A small stepper raises a blade through a toothed sector. Design the gear on the motor's shaft; 5 are needed a year.

Datum: the face of the motor's mounting plate, distances along the shaft.

- Sector: part of an 83-tooth wheel in aluminium 7075-T6, module 0.8, 20 degrees, teeth from 3.5 to 8.5 mm.
- Shaft centres: 40 mm.
- Shaft: 5 mm in diameter, ending at 24 mm, with a flat 0.5 mm deep from 2 mm to the end.
- From 13.5 mm outward the shaft is taken by another gear.
- Timing: with the blade up, a sector tooth points at the shaft and the flat faces at right angles to the line of centres: up, as seen from the shaft's end with the sector on the left. The gear must then mesh without trial, and come off for service.
- Torque: 0.1 N m at the motor's full current.
- No grease, as playing cards are near.

Centres of 40 mm at module 0.8 make 100 teeth in all, so this gear has 17. That is about the fewest that a 20 degree hob cuts without undercutting.

Free-cutting brass runs dry against the sector and is easily turned, reamed and hobbed. The toothed face is 5.5 mm, a little over the sector's 5. Behind it is a hub 5 mm long. Its diameter of 11 mm is below the root circle of 11.6 mm, so the hob runs out over it.

The bore is 5.02 mm, a slip fit. An M3 set screw in the hub bears on the shaft's flat. It lies square to a tooth, and with an odd number of teeth a gap lies opposite that tooth, ready for the sector's. The flat thus times the blade.

At 0.1 N m the teeth carry 0.1 / 0.0068 = 15 N, about 12 MPa at their roots.

The model, in FreeCAD:

```python
"""The gear on the motor's shaft. z = 0 is its toothed end, 3 mm from the face of the motor's plate, and z points to the shaft's end.
The sector lies toward -x, and the shaft's flat faces +y."""

import math
import FreeCAD as App
import Part
from FreeCAD import Vector

MODULE, BACKLASH = 0.8, 0.05
OUTER_PINION_TEETH = 17
PINION_FACE = 5.5
PINION_HUB_D = 11
PINION_HUB_L = 5
PINION_BORE = 5.02
PINION_L, SET_SCREW_Z = PINION_FACE + PINION_HUB_L, PINION_FACE + PINION_HUB_L / 2
Z = Vector(0, 0, 1)


def polar(radius, degrees):
    return Vector(radius * math.cos(math.radians(degrees)), radius * math.sin(math.radians(degrees)), 0)


def tooth_gap(teeth):
    """The gap between two involute teeth of 20 degrees, centred on +x."""
    pitch_r = MODULE * teeth / 2
    base_r, root_r, past_r = pitch_r * math.cos(math.radians(20)), pitch_r - 1.25 * MODULE, pitch_r + 1.2 * MODULE
    involute = lambda r: math.tan(math.acos(base_r / r)) - math.acos(base_r / r)
    half = lambda r: math.degrees((math.pi * MODULE / 2 + BACKLASH) / 2 / pitch_r - involute(pitch_r) + involute(max(r, base_r)))
    start = max(base_r, root_r)
    radii = [start + (past_r - start) * k / 5 for k in range(6)]
    flanks = []
    for side in (-1, 1):
        edges = []
        if start > root_r:
            edges.append(Part.LineSegment(polar(root_r, side * half(start)), polar(start, side * half(start))).toShape())
        curve = Part.BSplineCurve()
        curve.interpolate([polar(r, side * half(r)) for r in radii])
        edges.append(curve.toShape())
        flanks.append(edges)
    root = Part.LineSegment(polar(root_r, -half(start)), polar(root_r, half(start))).toShape()
    past = Part.LineSegment(polar(past_r, -half(past_r)), polar(past_r, half(past_r))).toShape()
    return Part.Face(Part.Wire(flanks[0] + [past] + flanks[1][::-1] + [root]))


teeth = OUTER_PINION_TEETH

gap = tooth_gap(teeth).extrude(Vector(0, 0, PINION_FACE))
gaps = [gap.rotated(Vector(), Z, 180 + 360 * i / teeth) for i in range(teeth)]

# The blank's seam lies in the gap at -x
blank = Part.makeCylinder(MODULE * (teeth + 2) / 2, PINION_FACE).rotated(Vector(), Z, 180)
hub = Part.makeCylinder(PINION_HUB_D / 2, PINION_HUB_L, Vector(0, 0, PINION_FACE))
part = blank.cut(gaps).fuse(hub).removeSplitter()
part = part.cut(Part.makeCylinder(PINION_BORE / 2, PINION_L))

bore_edges = [e for e in part.Edges if isinstance(e.Curve, Part.Circle) and abs(e.Curve.Radius - PINION_BORE / 2) < 0.01]
part = part.makeChamfer(0.3, bore_edges)

set_screw = Part.makeCylinder(3 / 2, PINION_HUB_D / 2, Vector(0, 0, SET_SCREW_Z), Vector(0, 1, 0))
result = part.cut(set_screw)
Part.show(result)
```
